Fingers, or the 6 mm slot of a syringe pump, hold a 100 mL glass syringe by this part at the rear of its barrel. The glass is ground to 40.4 mm over its last 8.5 mm, and its bore opens to 36 mm at the end; a 35.1 mm plunger seal must pass freely. When the pump runs the plunger into its front stop, the slot pulls the part rearward off the glass with 700 N; when drawing against full suction, the hand pushes it forward with about 120 N. The pump's cradle takes cylinders up to 50 mm just ahead of the slot. The syringe's other end rests on a round cap of 45 mm, and the whole must lie level and not roll. It is used at 10 to 70 °C, and 2,000 are made a year.

The larger load pulls this part off the glass, so the joint must work in shear. A sleeve bored 40.8 mm covers all 8.5 mm of the ground end, with 0.2 mm of flexible epoxy a side. Over about 1,040 mm² the 700 N makes 0.67 MPa. When the user draws, a 2 mm inner lip bears on the end of the glass instead. Its 36 mm hole clears the plunger seal by 0.45 mm a side.

Stainless steel 430 expands less than brass and so strains the glass less. The part is drilled, bored and turned from solid 55 mm bar, as hollow bar is stocked in 304 and 316 but seldom in 430, then polished and passivated.

The disc is 53 mm across and 5 mm thick, to fit the slot. Two milled flats 45 mm apart match the cap and stop rolling. The sleeve is 44.5 mm outside, so the cutter for the flats clears it.

The part in FreeCAD (millimetres):

```python
"""Finger flange."""

import FreeCAD as App
import Part
from FreeCAD import Vector

BORE = 35
LEAD_H = 0.5
END_D = 40.4
GLUE_D = END_D + 0.4  # flexible epoxy, cured cold; its 0.2 line takes up the small mismatch of 430 steel and glass
EDGE = 0.3
CAP_D = 45
FLANGE_D, FLANGE_L, FLATS, FLANGE_CHAMFER = 53, 5, CAP_D, 0.5
RING_D, RING_L = 44.5, 5.5
LIP_D, LIP_L = BORE + 2 * LEAD_H, 2  # the lip bears on the glass and stays clear of the plunger

seat = FLANGE_L - LIP_L
section = [
    (-RING_L + EDGE, GLUE_D / 2),
    (seat, GLUE_D / 2),
    (seat, LIP_D / 2),
    (FLANGE_L - FLANGE_CHAMFER, LIP_D / 2),
    (FLANGE_L, LIP_D / 2 + FLANGE_CHAMFER),
    (FLANGE_L, FLANGE_D / 2 - FLANGE_CHAMFER),
    (FLANGE_L - FLANGE_CHAMFER, FLANGE_D / 2),
    (FLANGE_CHAMFER, FLANGE_D / 2),
    (0, FLANGE_D / 2 - FLANGE_CHAMFER),
    (0, RING_D / 2),
    (-RING_L + EDGE, RING_D / 2),
    (-RING_L, RING_D / 2 - EDGE),
    (-RING_L, GLUE_D / 2 + EDGE),
]
points = [Vector(x, 0, r) for x, r in section]
profile = Part.Face(Part.makePolygon(points + points[:1]))
flange = profile.revolve(Vector(0, 0, 0), Vector(1, 0, 0), 360)

# Two flats keep it from rolling
flats = Part.makeBox(FLANGE_D, 2 * FLANGE_D, FLATS, Vector(-FLANGE_D / 2, -FLANGE_D, -FLATS / 2))
flange = flange.common(flats)

result = flange
Part.show(result)
```
